Design the housing over the steering gears. Zero is the steering axis on the top face of the metal plate it stands on.

The plate has a raised rim, 61 × 101 mm with round ends, centred at y -20. It also has M4 posts at (21.5, -30), (19, -49.5) and (-7, -60), whose tops are at z 19.2. The housing passes through a 67 × 107 opening round that rim.

Inside, the large gear is 56 mm across, at z 34.7 to 42.2; its shaft leaves upward, 14 mm across, and carries the angle sensor's ring magnet, 18 mm across, from z 50.2 up. When the front wheel hangs, gear, shaft and magnet sink 4 mm, and nothing may stop them: the switch below feels the gear go. The pinion's axis is at y -36. Its gearmotor (0.36 kg, 1.2 N m) has a 14 mm spigot and a shaft that ends 20.5 below its mounting face, level with the pinion's lower end at z 29.2. Its screws are at x 9 and -20, y -23 and -49.

An angle sensor (holes at x ±19) and a switch with a 9 mm nose at (0, 21) (holes at x ±8.5) need seats 3 mm above the motor's. Sealed space, 50 °C. 40,000 a year.

The gears mesh well only if this case holds the motor's axis 36 mm from the steering axis, against a tooth force of 1.2 N m / 9 mm = 133 N. I use PBT-GF30, injection moulded: it is stiff and takes up little water, so that distance stays put.

The case is a bell with round ends, 66 × 106 mm, with 2.4 mm walls and a 3 mm roof. It slips over the plate's rim with 0.1 mm of play a side, and a 14.2 mm hole in the roof centres the motor. So one moulding sets both axes. The roof's top is at 49.7, where the motor's shaft just spans the pinion. The large gear keeps about 2 mm to the wall.

Three deep wells carry the screws down to the posts. They clamp 3.2 mm of plastic close to the pinion, where the force acts. Small bosses on the roof, 3 mm high, seat the angle sensor and the switch. The mould parts at the rim.

The model, in build123d:

```python
"""Gear case. z is measured from the ground: the plate's top face, which is zero in the brief, lies at 110.8 here."""

import math
from build123d import *

def tan(degrees):
    return math.tan(math.radians(degrees))


def oblong(x0, x1, y0, y1, r=0):
    return [(x0, y0, r), (x1, y0, r), (x1, y1, r), (x0, y1, r)]


WALL = 3.2
DRAFT = 1.5
BIG = dict(pilot=3.1, boss=7.6, clear=4.4, head=9.6)  # for thread-forming screws 3.9; here only its clearance hole is used, for the M4 screws
SMALL = dict(pilot=2.3, boss=6, clear=3.3, head=7)  # for thread-forming screws 2.9
COVE, ROOT = 1.6, 0.8  # in the inside corners of mouldings: between walls, and at the roots of ribs and bosses
GASKET_GAP = 1.2
FRONT_FLOOR_Z = 112
PLATE_Z = (107, FRONT_FLOOR_Z - GASKET_GAP)
GEAR_CASE, GEAR_CASE_Z, GEAR_CASE_WALL = oblong(-33, 33, -73, 33, 32.9), 160.5, 2.4
CASE_SCREWS, CASE_SEAT = [(21.5, -30), (19, -49.5), (-7, -60)], 130
DROP_AT = (0, 21)
DROP_SCREWS = [(-8.5, 21), (8.5, 21)]
DROP_NOSE_D = 9
MODULE = 1
PINION_TEETH = 18
GEAR_TEETH = 54
PINION_Y = -MODULE * (PINION_TEETH + GEAR_TEETH) / 2
WORM_SCREWS, ENCODER_SCREWS = [(x, PINION_Y + y) for x in (9, -20) for y in (-13, 13)], [(-19, 0), (19, 0)]
KINGPIN_NECK_D = 14


def outline(corners, inset=0, z=0):
    """A wire of lines and arcs through corners (x, y, radius), anticlockwise, drawn in by inset."""
    spots, ends = [Vector(c[0], c[1], z) for c in corners], []
    for k, corner in enumerate(corners):
        come, go = (spots[k] - spots[k - 1]).normalized(), (spots[(k + 1) % len(spots)] - spots[k]).normalized()
        turn = math.atan2(come.cross(go).Z, come.dot(go))
        inward = Vector(-come.Y - go.Y, come.X + go.X).normalized()
        tip = spots[k] + inward * (inset / math.cos(turn / 2))
        r = max(corner[2] - math.copysign(1, turn) * inset, 0.3) if len(corner) > 2 and corner[2] else 0
        leg = r * abs(math.tan(turn / 2))
        ends.append((tip - come * leg, tip + inward * math.copysign(r / math.cos(turn / 2) - r, turn), tip + go * leg))
    edges = []
    for k, (start, middle, end) in enumerate(ends):
        edges.append(Edge.make_line(ends[k - 1][2], start))
        if (end - start).length > 1e-6:
            edges.append(Edge.make_three_point_arc(start, middle, end))
    return Wire(edges)


def level(places, z):
    return Locations(*((x, y, z) for x, y, *_ in places))


def roots(part, height, axis=Axis.Z):
    """The inside corners where walls, ribs and bosses stand on a flat face."""
    return creases(part.part).filter_by_position(axis, height - 0.001, height + 0.001)


def creases(shape, outside=False, over=0, turn=37):
    """The inside corners of a shape, or the outside ones, that are longer than over and sharper than turn."""
    normals = {}
    for face in shape.faces():
        for edge in face.edges():
            normals.setdefault(edge, []).append(face.normal_at(edge @ 0.5))
    return ShapeList(edge for edge, pair in normals.items() if len(pair) == 2 and edge.length > over and pair[0].cross(pair[1]).dot(edge % 0.5) * (1 if outside else -1) > math.sin(math.radians(turn)))


def eased(shape, radius, z0, z1=None, outside=True):
    """A form with its corners rounded at one height, or between two."""
    return shape.fillet(radius, creases(shape, outside).filter_by_position(Axis.Z, z0 - 0.001, (z0 if z1 is None else z1) + 0.001))


def stack(corners, *levels, on=Plane.XY):
    """One outline, ruled through levels (height, inset)."""
    return Solid.make_loft([on * outline(corners, inset, z) for z, inset in levels], ruled=True)


def taper(corners, z0, z1, inset=0, draft=DRAFT, on=Plane.XY):
    """An outline at z0 that narrows toward z1."""
    return stack(corners, (z0, inset), (z1, inset + abs(z1 - z0) * tan(draft)), on=on)


def turned(profile, x=0, y=0, inset=0, on=Plane.XY):
    """A profile (radius, height, corner radius), revolved about an upright axis."""
    return on * Solid.revolve(Face(Plane.XZ * outline(profile, inset)), 360, Axis.Z).moved(Location((x, y, 0)))


def peg(x, y, z0, z1, d, draft=0, on=Plane.XY):
    """Diameter d at z0; it narrows toward z1 by the draft, or widens if that is negative."""
    return turned([(0, z0), (d / 2, z0), (d / 2 - abs(z1 - z0) * tan(draft), z1), (0, z1)], x, y, on=on)


def well(x, y, floor, mouth, t, screw=BIG, on=Plane.XY):
    """The room for a screw's head and driver, grown by t."""
    return peg(x, y, floor - math.copysign(t, mouth - floor), mouth, screw["head"] + 2 * t, -1, on)


def gear_case_form(t):
    top = GEAR_CASE_Z - 1.25 * t
    wells = [well(x, y, CASE_SEAT + WALL, GEAR_CASE_Z + 5, t * WALL / GEAR_CASE_WALL, dict(head=8.4 - 0.65 * t)) for x, y in CASE_SCREWS]
    return eased(taper(GEAR_CASE, PLATE_Z[1] - bool(t), top, t, 0.7), COVE + GEAR_CASE_WALL - t, top).cut(*wells)


with BuildPart() as case:
    add(gear_case_form(0))
    add(gear_case_form(GEAR_CASE_WALL), mode=Mode.SUBTRACT)
    add([peg(x, y, GEAR_CASE_Z - 1, GEAR_CASE_Z + 3, SMALL["boss"] + 0.4, 2) for x, y in ENCODER_SCREWS + DROP_SCREWS])
    fillet(roots(case, GEAR_CASE_Z) + roots(case, CASE_SEAT + WALL), ROOT / 2)
    for places, d in (([(0, 0)], KINGPIN_NECK_D + 5), ([(0, PINION_Y)], 14.2), ([DROP_AT], DROP_NOSE_D + 0.3), (WORM_SCREWS, 3.4), (ENCODER_SCREWS + DROP_SCREWS, SMALL["pilot"])):
        with level(places, GEAR_CASE_Z):
            Hole(d / 2, 4)
    with level(CASE_SCREWS, CASE_SEAT):
        Hole(BIG["clear"] / 2, WALL + 1)

result = case.part
```
